Take the slider's rear face as x = 0. The part wanted here is fixed in that face and lets a nut pull or push the slider of a caliper.

The slider has an M3 x 0.5 hole, threaded 7 mm deep. Behind it rides a carriage 25 mm long, whose gap to the slider varies from 0 to 5 mm. The carriage has a front lug with a 3.5 mm hole, a slot from 7 to 18 mm behind its front end, and a rear lug with a 4 mm hole. The nut in the slot is 10.92 mm long and centred there, with 3.1 mm mouths 1.5 mm deep.

The part goes in from the rear, through the nut, and must then not turn. It has to end the travel at a gap of 5 mm, and never stick out behind the carriage. It carries about 14 N, in oil and coolant. 1,500 a year.

The travel stop is a head that meets the nut's rear end. At a 5 mm gap that end stands at 5 + 12.5 + 5.46 = 22.96 mm, so this is the length outside the slider. With 6 mm screwed in, the shank is 28.96 mm long.

The head is 3.6 mm in diameter: it passes the 4 mm hole in the rear lug but not the nut's 3.1 mm mouth. It is 2 mm long, so with the gap closed it ends at 24.96 mm, just inside the carriage.

A screwdriver slot, 1 mm wide and 0.9 mm deep, lets the stud be driven from behind, and threadlocker keeps it from turning. The thread stops 1 mm short of the head, where the nut's mouth gives room. Stainless 304 rod is headed and then threaded with a die, which avoids turning a slender piece.

The part in OpenSCAD (millimetres):

```openscad
// Feed stud. The tip is z = 0. The head ends the fine feed's travel against the nut.

$fn = 96;
eps = 0.01;

CARRIAGE_L = 25;
NUT_SLOT = 11;
NUT_L = NUT_SLOT - 0.08;
FEED_D = 3;
FEED_TRAVEL = 5;
STUD_IN = 6;
STUD_HEAD_D = 3.6;
STUD_HEAD_L = 2;
STUD_SLOT_W = 1;
STUD_SLOT_DEPTH = 0.9;
STUD_L = STUD_IN + FEED_TRAVEL + (CARRIAGE_L + NUT_L) / 2;

module feed_stud() {
    difference() {
        union() {
            cylinder(d = FEED_D, h = STUD_L + eps);
            translate([0, 0, STUD_L])
                cylinder(d = STUD_HEAD_D, h = STUD_HEAD_L);
        }
        translate([-STUD_HEAD_D / 2 - eps, -STUD_SLOT_W / 2, STUD_L + STUD_HEAD_L - STUD_SLOT_DEPTH])
            cube([STUD_HEAD_D + 2 * eps, STUD_SLOT_W, STUD_SLOT_DEPTH + eps]);
    }
}

feed_stud();
```
